Each arm of a drone folds down on a hinge, and this part joins the arm's tube to it. Datum: on the tube's axis, above the hinge screw; x outward, z up; mm.

- Tube: 25 outside, 23 inside, starting at x 6. It has a 3.1 hole below at x 30 for a blind rivet, grip 3.5 to 5.
- Hinge screw: M4, along y, at z −16.5, between walls 26 apart.
- An O-ring 10 × 2 at each side rubs on those walls and brakes the fold.
- After 88° of fold, two stops meet the part at x −6.5, z −25.5 to −30, outside y ±5.
- Leads pass through the tube; their plug is 15.5 × 8.
- 40 N of thrust acts at x 363. The tube then bears on a roof up to x 50.
- The arm weighs 0.5 kg and may be let fall.
- 18,000 a year.

Thrust turns the arm against the roof: 40 × 363 / 50 = 290 N there, and 250 N on the hinge screw. An eye 23 mm wide in moulded PA6-GF30 carries that easily. The fall onto the stops is the harder case.

So the eye runs on into a heel that ends 14.5 mm below the screw and lands flat on both stops. The back leans about 6° and meets the heel without a notch.

The arm's weight sits about 0.3 m out and falls from 8° above level to 80° below, so it drops 0.34 m and brings 1.7 J, with the brake left out. The stops are 11 mm from the screw. If all the parts there give 1 mm together, the stops push with 2 × 1.7 / 0.001 = 3400 N, and the neck above the screw, 23 × 12 mm, bends at about 70 MPa. Damp PA6-GF30 breaks near 100 MPa, and the 1 mm is a guess. So first mouldings, conditioned and fitted to full arms, must be let fall onto their stops and show no crack before the part is released.

A spigot 37 mm long and 22.7 mm across leaves 0.15 mm all round for epoxy. The rivet backs up the glue and clocks the tube to the hinge; a flat inside gives it a 4.25 mm stack, within its grip.

The 18 mm bore passes the plug, whose diagonal is 17.4 mm. The set rivet stands about 4.2 mm up from its flat, though, so there the plug must lie flat against the top of the bore, and clears the rivet by 0.6 mm. Bosses 10 mm across locate the O-rings, which the walls squeeze from 2 to 1.5 mm. One jig drills the eye and the rivet hole square to each other.

The part in build123d (millimetres):

```python
"""Arm root."""

import math
from build123d import *

DOWN = (Align.CENTER, Align.CENTER, Align.MAX)
CUT = Mode.SUBTRACT
SIDES = (1, -1)
DRAFT, LEAST_DRAFT = 1, 0.6  # degrees: on the rivet's flat, and on the eye and heel
SLOPE, LEAST_SLOPE = (math.tan(math.radians(angle)) for angle in (DRAFT, LEAST_DRAFT))
PIN_DROP = 16.5
PIN_BORE = 4.1
TUBE_D = 25
TUBE_WALL = 1
TUBE_AT = 6
ROOT_W, ROOT_BACK, EYE_W, EYE_R, HEEL, SPIGOT_L, ROOT_BORE = 25.2, 4, 23, 6.6, 14.5, 37, 18
HINGE_RING = (10, 2)  # an O-ring at each side of the eye, squeezed by a quarter against the wall beside it, brakes the arm as it falls
ROOT_RIVET_AT = 30  # it clocks the tube to the hinge and backs up the glue
RIVET_HOLE = 3.1
ROOT_RIVET_GRIP = 4.25


def outline(points, plane):
    with BuildSketch(plane) as sketch:
        with BuildLine():
            Polyline(*points, close=True)
        make_face()
    return sketch.sketch


ROOT_END = Plane((-EYE_R, 0, -TUBE_D / 2), z_dir=(TUBE_D, 0, ROOT_BACK - EYE_R))  # the root's back runs into its heel without a notch, and leans clear of the stops


def eye_block(width):
    """The arm root's eye and heel, drafted to both sides."""
    def section(y):
        less = abs(y) * LEAST_SLOPE
        r, front, heel, top = EYE_R - less, TUBE_AT - 0.7 - less, less - PIN_DROP - HEEL, -4
        with BuildSketch(Plane.XZ.offset(y)) as sketch:
            with BuildLine():
                arc = CenterArc((0, -PIN_DROP), r, -40, 40 + math.degrees(math.acos(front / r)))
                Polyline(arc @ 1, (front, top), (-r, top), (-r, heel), (-2.5 - less, heel), arc @ 0)
            make_face()
        return sketch.sketch

    with BuildPart() as block:
        loft([section(y) for y in (-width / 2, 0, width / 2)], ruled=True)
    return block.part


def root_moulding():
    """Bonded and riveted into the tube. The eye has a boss at each side for an O-ring; the heel ends the fold."""
    end, spigot, bore = TUBE_AT + SPIGOT_L, TUBE_D / 2 - TUBE_WALL - 0.15, ROOT_BORE / 2
    with BuildPart() as root:
        with BuildSketch():
            Polygon((-EYE_R, 0), (end, 0), (end, spigot - 0.8), (end - 1.5, spigot), (TUBE_AT, spigot), (TUBE_AT, TUBE_D / 2 - 0.2), (-EYE_R, TUBE_D / 2 - 0.2), align=None)
        revolve(axis=Axis.X)
        add(eye_block(EYE_W))
        split(bisect_by=ROOT_END)
        with Locations((0, 0, -PIN_DROP)):
            Cylinder(HINGE_RING[0] / 2, ROOT_W, rotation=(90, 0, 0))
        with BuildSketch():  # way for the leads, flared where they bend
            Polygon((-EYE_R, 0), (end, 0), (end, bore + 0.4), (end / 2, bore), (-1.5, bore + 0.4), (-ROOT_BACK, bore + 1.6), (-EYE_R, bore + 1.7), align=None)
        revolve(axis=Axis.X, mode=CUT)
        land = [(x, ROOT_RIVET_GRIP - TUBE_D / 2 - (x - ROOT_RIVET_AT) * SLOPE) for x in (end / 2, end)]  # a flat on which the rivet's blind end sets
        extrude(outline([*land, (end, -bore - 0.45), (end / 2, -bore - 0.45)], Plane.XZ), amount=4.5, both=True)
        for side in SIDES:
            with Locations(Pos(0, side * ROOT_W / 2, -PIN_DROP) * Rot(-90 * side, 0, 0)):
                Cone(PIN_BORE / 2 - 0.35, PIN_BORE / 2 - 0.15, ROOT_W / 2, align=DOWN, mode=CUT)
                with Locations((-2.4, side * 8.1, 0)):
                    Cone(1.7, 1.85, ROOT_W / 2, align=DOWN, mode=CUT)  # cores the heel
                with Locations((-0.5, -side * 6.8, 0)):
                    Cone(1.2, 1.4, 6.5, align=DOWN, mode=CUT)  # cores the neck
    return root.part


with BuildPart() as root:
    add(root_moulding())
    with Locations((0, 0, -PIN_DROP)):
        Cylinder(PIN_BORE / 2, ROOT_W + 2, rotation=(90, 0, 0), mode=CUT)
    with Locations((ROOT_RIVET_AT, 0, 0)):
        Cylinder(RIVET_HOLE / 2, TUBE_D, align=DOWN, mode=CUT)

result = root.part
```
